Four flat nylon strips, 4 x 0.6 mm, work the fingers of a robot hand. Fix their lower ends to the swinging crossbar so that they can both pull and push.

From the middle of its flat inner face, X runs along it, Z up, Y away. The strips lie at X -24.5, -12.4, 1.9 and 16.4. Eight M2 screws come through the crossbar at X ±6, Z ±5 and X ±20.5, Z ±6.5, and end 2.5 mm past its face. Its arms stand at X ±27.75. Between X 8 and 10 a fixed wall stands at Y 5.7 with the hand open, and comes as near as Y 3.5 during the swing.

The strips leave upwards, turning away from the face by about 30° open and nearly 70° closed. A blocked finger pulls with 67 N. Strip thickness varies, and all four must hold. An offcut welded across each tail can make it 1.2 mm thick over 4 mm. 600 a year.

If a bar seats on the crossbar, a thin strip slips. So this one stands 0.3 mm off and touches only the four strips and a heel at the right end. The screws then pinch every strip, whatever its tolerance.

Each strip lies in a groove 4.2 mm wide and is pinched on a plain land 9 mm long. I estimate at least 150 N on the weakest land; with friction of 0.2 on two faces that holds some 60 N, just short of the blocked pull. So a pocket 1.4 mm deep below each land takes the welded offcut, which bears on the shoulder.

Above the land a shoe of 7.5 mm radius leads the strip round through its 70°. The strip strains 0.3/7.8 = 3.8% there; a sharp edge would crease it.

Grooves, shoes and pockets need milling, from 6061. Between the shoes the bar is 2.4 mm deep, which clears the fixed wall and gives M2 five turns.

The model, in CadQuery:

```python
"""Clamp bar. Its origin is the middle of the crossbar's inner face, on which only its heel seats."""

import cadquery as cq

CORNER = 0.8
STRIP_WIDTH, STRIP = 4, 0.6  # as thick as the servo can bend into a fist at about its rated torque
STRIP_AT_BAR = {"little": -24.5, "ring": -12.4, "middle": 1.9, "index": 16.4}  # each below its finger, so that none is bent on edge
GROOVE_WIDTH = STRIP_WIDTH + 0.2
BAR_WIDTH = 58.5
BAR_SCREWS = [(side * x, row * z) for x, z in ((6, 5), (20.5, 6.5)) for side in (-1, 1) for row in (-1, 1)]
CLAMP_GAP, CLAMP_BACK, CLAMP_SPINE, CLAMP_EAR, CLAMP_CORNER = 0.3, 2.4, 5, 4.2, 1.6
CLAMP_HEEL, LAND = (23.5, 25.5), 9
POCKET_DEPTH, POCKET_CORNER = 1.4, 0.5
SHOE_RADIUS, SHOE_BACK, SHOE_TOP, SHOE_DEPTH = 7.5, 7.8, 11.5, 5.8


def clamp_outline():
    """A spine with a heel at its right end, and for each strip a lobe that takes its land, its shoe and the nearest two screws, in x and z."""
    spine, half, groove = CLAMP_SPINE / 2, CLAMP_EAR / 2, GROOVE_WIDTH / 2
    lower, upper = [], []
    for strip_x, (x, z) in zip(STRIP_AT_BAR.values(), sorted(screw for screw in BAR_SCREWS if screw[1] > 0)):
        lower += [(strip_x - groove, -spine, CLAMP_CORNER), (strip_x - groove, -LAND / 2 - 0.5, 0.5), (x - 1, -z - half, 2),
                  (x + half, -z - half, 2), (x + half, -spine, CLAMP_CORNER)]
        upper += [(strip_x - groove, spine, CLAMP_CORNER), (strip_x - groove, SHOE_TOP, 0.3), (strip_x + groove, SHOE_TOP, 0.3),
                  (strip_x + groove, z + half, CLAMP_CORNER), (x + half, z + half, 2), (x + half, spine, CLAMP_CORNER)]
    corners = [*lower[1:], (CLAMP_HEEL[1], -spine, CORNER), (CLAMP_HEEL[1], spine, CORNER), *upper[:0:-1]]
    face = cq.Sketch().polygon([corner[:2] for corner in corners + corners[:1]])
    for x, z, radius in corners:
        face = face.reset().vertices(cq.selectors.NearestToPointSelector((x, z, 0))).fillet(radius)
    return face.reset()


outline = clamp_outline()
bar = cq.Workplane("XZ").placeSketch(outline).extrude(-CLAMP_BACK)

# the shoes stand out at the back
shoes = (
    cq.Workplane("XZ")
    .pushPoints([(x, SHOE_BACK + SHOE_TOP / 2) for x in STRIP_AT_BAR.values()])
    .rect(GROOVE_WIDTH, SHOE_TOP)
    .extrude(-SHOE_DEPTH)
)
bar = bar.union(cq.Workplane("XZ").placeSketch(outline).extrude(-SHOE_DEPTH).intersect(shoes))

# the gap that the screws can take up
bar = bar.pushPoints([(CLAMP_HEEL[0] - BAR_WIDTH / 2, 0)]).rect(BAR_WIDTH, 2 * SHOE_TOP).cutBlind(-CLAMP_GAP)

# a groove for each strip, whose floor is the land, and the round of its shoe
groove = (
    cq.Workplane("YZ")
    .moveTo(0, -SHOE_TOP)
    .lineTo(STRIP, -SHOE_TOP)
    .lineTo(STRIP, LAND / 2)
    .tangentArcPoint((SHOE_RADIUS, SHOE_RADIUS))
    .vLine(1)
    .hLineTo(0)
    .close()
    .extrude(GROOVE_WIDTH / 2, both=True)
)
for x in STRIP_AT_BAR.values():
    bar = bar.cut(groove.translate((x, 0, 0)))

# the pocket for its stop
pockets = (
    cq.Workplane("XZ")
    .pushPoints([(x - POCKET_CORNER, -LAND) for x in STRIP_AT_BAR.values()])
    .rect(GROOVE_WIDTH + 2 * POCKET_CORNER, LAND)
    .extrude(-POCKET_DEPTH)
    .edges("|Y")
    .fillet(POCKET_CORNER)
)
bar = bar.cut(pockets)

bar = bar.pushPoints(BAR_SCREWS).circle(2 / 2).cutBlind(-(CLAMP_GAP + CLAMP_BACK))  # tapped M2

result = bar
```
